Behind the main crank of a breaker mechanism, something must keep the crank against its shaft shoulder and carry the close lock, a loose lever that bars a second closing.

All distances run back from the crank's rear face. The shaft is 27.98 mm thick up to 12.8 mm, then 25 mm. Its 8 mm key stands 3 mm proud and reaches back 5 mm. The lock is 5 mm thick with a 37 mm bore, and lies next to the crank. At 13 mm the rear ball bearing begins; its inner ring is 32 mm across and turns with the shaft, the rest stands still.

The shaft turns 35 degrees inside the lock at each stroke. The lock leans on this part with up to 240 N, when a barred button is pushed with 50 N and cone and levers multiply that by 4.8. Greased, indoors, 2,000 operations, 2,000 parts a year.

A single turned sleeve does both jobs. Its 27.95 mm bore is pressed onto the shaft with 0.03 mm of interference, which holds the crank on its seat without a nut or a circlip. The bore has a 0.5 mm chamfer at its front end, which leads it onto the shaft; a sharp edge there would shave the seat as the sleeve is pressed on. The corner where the shaft's 27.98 mm begins is sharp, and would scrape the softer bore in spite of that chamfer. The shaft's designer is asked for a bevel on it, 0.3 mm deep and 1 mm long.

The lock turns on the front step, 36.75 mm across and 5.3 mm long: 0.25 mm of play in its bore and 0.3 mm endways. The collar behind it is 41 mm across, so it overlaps the lock by 2 mm all round. It ends 1.5 mm before the bearing. Only a 31.5 mm step goes on, facing the inner ring, and it leaves 0.2 mm of end play.

The pressure under the lock is 240 N / (36.75 × 5 mm) = 1.3 MPa, so free-cutting steel, zinc plated, needs no hardening. It is turned off thick tube. The way for the key is broached right through; its corners leave 0.7 mm of wall under the lock, and it opens the rear step.

The part in build123d (millimetres):

```python
"""Crank spacer. Pressed on, it keeps the main crank on its seat; the close lock turns on it.

The crank's rear face lies at z = -60, and z falls toward the rear bearing.
"""

import math
from build123d import *

PLATE, GAP = 6, 70
REAR = -PLATE - GAP
SNAP_RINGS = {"6001": (26.7, 30.8, 0.85, 2), "6002": (30.15, 36.7, 1.1, 3), "6004": (39.75, 46.3, 1.1, 3), "6005": (44.6, 52.7, 1.1, 3)}  # ISO 464: groove, outside, thickness; the bearing stands so far inside the plate
TIGHT = 0.03
SLIP = 0.02
END_PLAY = 0.2  # between a shaft's rear shoulder and its bearing
KEYS = {3: (3, 1.8, 1.4), 4: (4, 2.5, 1.8), 6: (6, 3.5, 2.8), 8: (7, 4, 3.3)}  # DIN 6885 by width: height, depth in shaft, depth in hub
ROOT_R = 0.5  # in the corners of hubs' keyways, of reliefs and of moulded pieces
CAM_H = -60
MAIN_HUB_D = 28
MAIN_KEY = (MAIN_HUB_D, 8, 20, CAM_H + 5)
PIN_PLAY = 0.3
LOCK_T = 5
LOCK_SEAT = 37
LOCK_H = CAM_H - LOCK_T - PIN_PLAY / 2
CUT = Mode.SUBTRACT


def profile(*points):
    """Half section (radius, z) to revolve."""
    with BuildSketch(Plane.XZ) as half:
        with BuildLine():
            Polyline(*points, close=True)
        make_face()
    return half.sketch


def stepped(start, *steps, bore=0, edge=0.5):
    """Half section of a turned piece: from z = start, (diameter, to z) for each step; both ends chamfered."""
    rise = math.copysign(edge, steps[-1][1] - start)
    points, z = [], start
    for d, end in steps:
        points += [(d / 2, z), (d / 2, end)]
        z = end
    if edge:
        points = [(points[0][0] - edge, start), (points[0][0], start + rise), *points[1:-1], (points[-1][0], z - rise), (points[-1][0] - edge, z)]
    return profile((bore / 2, start), *points, (bore / 2, z))


def pane(x0, x1, y0, y1, radius=0, mode=Mode.ADD):
    with Locations(((x0 + x1) / 2, (y0 + y1) / 2)):
        if radius:
            RectangleRounded(abs(x1 - x0), abs(y1 - y0), radius, mode=mode)
        else:
            Rectangle(abs(x1 - x0), abs(y1 - y0), mode=mode)


def keyway(d, width, mode=Mode.ADD):
    """In a hub of that bore, toward +x."""
    pane(0, d / 2 + KEYS[width][2], -width / 2, width / 2, ROOT_R, mode)


def lead_in(d, face, depth, edge=0.3):
    """Chamfer at the mouth of a bore on z, which runs from that face the way of depth."""
    revolve(profile((0, face), (d / 2 + edge, face), (d / 2, face + depth), (0, face + depth)), Axis.Z, mode=CUT)


def rear_shoulder(name):
    """Height of a shaft's shoulder in front of that rear bearing."""
    return REAR + SNAP_RINGS[name][3] + END_PLAY


with BuildPart() as spacer:
    revolve(stepped(CAM_H, (LOCK_SEAT - 0.25, LOCK_H - PIN_PLAY / 2), (41, REAR + 4.5), (31.5, rear_shoulder("6005")), bore=MAIN_HUB_D - SLIP - TIGHT, edge=0.3), Axis.Z)
    with BuildSketch(Plane.XY.offset(CAM_H)):
        keyway(*MAIN_KEY[:2])
    extrude(amount=REAR - CAM_H, mode=CUT)
    lead_in(MAIN_HUB_D - SLIP - TIGHT, CAM_H, -0.5, 0.5)  # leads the press fit onto the shaft

result = spacer.part
```
